Inside a press's plastic lever, a fitting carries the swinging plunger and limits its swing. Datum: the plunger pin's axis; "up" is into the lever.

- Seat 21 mm up on two plastic bosses, 7.4 mm across, 16 mm either side of the pin, each with a 3.5 mm tapping screw.
- Hold a 5 mm pin that ends in a 4 mm tail, riveted on the far side.
- Let a 13 mm wide stem turn on the pin.
- Stop the stem by its two sides, 1.5 mm thick, which run on 22.5 mm above the pin. At the ends of the swing their edges stand upright, 8 mm to the hinge side of the pin and 5.5 mm to the other.
- Bear 568 N upward, and 8.5 N m on the stops when food lies off centre.
- Be no longer than 44 mm.
- Wet kitchen use; 100,000 a year.

Plastic alone would take the pin's load on two small holes. A steel channel spreads it to the two bosses instead: 284 N each, on about 32 mm², is 9 MPa. Food off centre shifts 8.5 N m / 32 mm = 266 N from one boss to the other: 550 N, or 17 MPa, which is still little for glass-filled nylon, and 18 N. Pressing seats it harder, so the screws only hold it in place.

It is 304 strip, 1.5 mm thick, pierced and bent in a progressive die, 42 mm long and 16.4 mm wide. The ears stand 13.4 mm apart, which leaves the stem 0.2 mm a side. They taper to a 7 mm radius about the pin. One hole is 5.15 mm for the pin's body. The other is 4.1 mm, so the pin's shoulder stops on that ear and riveting cannot squeeze the ears together.

Two windows in the web let the stem's sides through, and their edges are the stops. At about 20 mm above the pin, 8.5 N m comes to some 425 N. A 7 mm strap is left between the windows.

CAD program (FreeCAD, mm):

```python
"""Yoke, drawn upside down: z = 0 is the face that seats on the bosses, and the pin's axis is at x = 0, z = 21.

The hinge lies toward -x. PIVOT and YOKE_Z are places in the whole press; only the height between them counts here.
"""

import FreeCAD as App
import Part
from FreeCAD import Vector
from math import radians, sin, tan

PIVOT = (-2.5, 115)
PIN_HOLE = 5.15
SIDE_PLAY = 0.2
TAIL_HOLE = 4.1
STEM_W = 13
POST_FRONT = 5.5
POST_BACK = 8
YOKE_T, YOKE_L, YOKE_Z = 1.5, 42, 136
YOKE_HALF = STEM_W / 2 + SIDE_PLAY + YOKE_T
EAR_R, EAR_ANGLE = 7, 36
YOKE_SCREWS, YOKE_HOLE = (-16, 16), 3.7
YOKE_STRAP, YOKE_WINDOW = 7, 4.5  # the web between the windows, and how far they reach down the ears

X, Y, Z = Vector(1, 0, 0), Vector(0, 1, 0), Vector(0, 0, 1)


def edges_along(shape, axis):
    """The straight edges parallel to axis, lowest first."""
    edges = [
        e for e in shape.Edges
        if isinstance(e.Curve, Part.Line) and e.Curve.Direction.cross(axis).Length < 1e-6
    ]
    return sorted(edges, key=lambda e: e.CenterOfMass.z)


def channel(side, half, t):
    """A bent channel along x, open upward. side: the corners of a flange."""
    corners = [Vector(x, -half, z) for x, z in side]
    outside = Part.Face(Part.makePolygon(corners + corners[:1])).extrude(Vector(0, 2 * half, 0))
    outside = outside.makeFillet(1, edges_along(outside, Y)[2:4])  # shoulders
    outside = outside.makeFillet(EAR_R, edges_along(outside, Y)[-1:])  # tip
    outside = outside.makeFillet(2 * t, edges_along(outside, X))

    inside = Part.makeBox(2 * YOKE_L, 2 * (half - t), YOKE_L, Vector(-YOKE_L, t - half, t))
    inside = inside.makeFillet(t, edges_along(inside, X)[:2])
    return outside.cut(inside)


def yoke_side():
    end = YOKE_L / 2
    tip = YOKE_Z - PIVOT[1] + EAR_R / sin(radians(EAR_ANGLE))
    shoulder = tip - end / tan(radians(EAR_ANGLE))
    return [(end, 0), (end, shoulder), (0, tip), (-end, shoulder), (-end, 0)]


def yoke_windows(reach):
    """The windows for both sides of the stem's post. They run through the bend."""
    window = Part.makeBox(
        POST_FRONT + POST_BACK, reach - YOKE_STRAP / 2, YOKE_WINDOW,
        Vector(-POST_BACK, YOKE_STRAP / 2, 0),
    )
    window = window.makeFillet(1, edges_along(window, Z))
    return Part.makeCompound([window, window.mirror(Vector(0, 0, 0), Y)])


def pin_hole(d=PIN_HOLE, start=-20):
    return Part.makeCylinder(d / 2, 40, Vector(0, start, YOKE_Z - PIVOT[1]), Y)


screw_holes = Part.makeCompound([
    Part.makeCylinder(YOKE_HOLE / 2, 3 * YOKE_T, Vector(x, 0, -YOKE_T))
    for x in YOKE_SCREWS
])

yoke = (
    channel(yoke_side(), YOKE_HALF, YOKE_T)
    .cut(yoke_windows(YOKE_L))
    .cut(screw_holes)
    .cut(pin_hole(TAIL_HOLE))
    .cut(pin_hole(start=0))
)

result = yoke
Part.show(result)
```
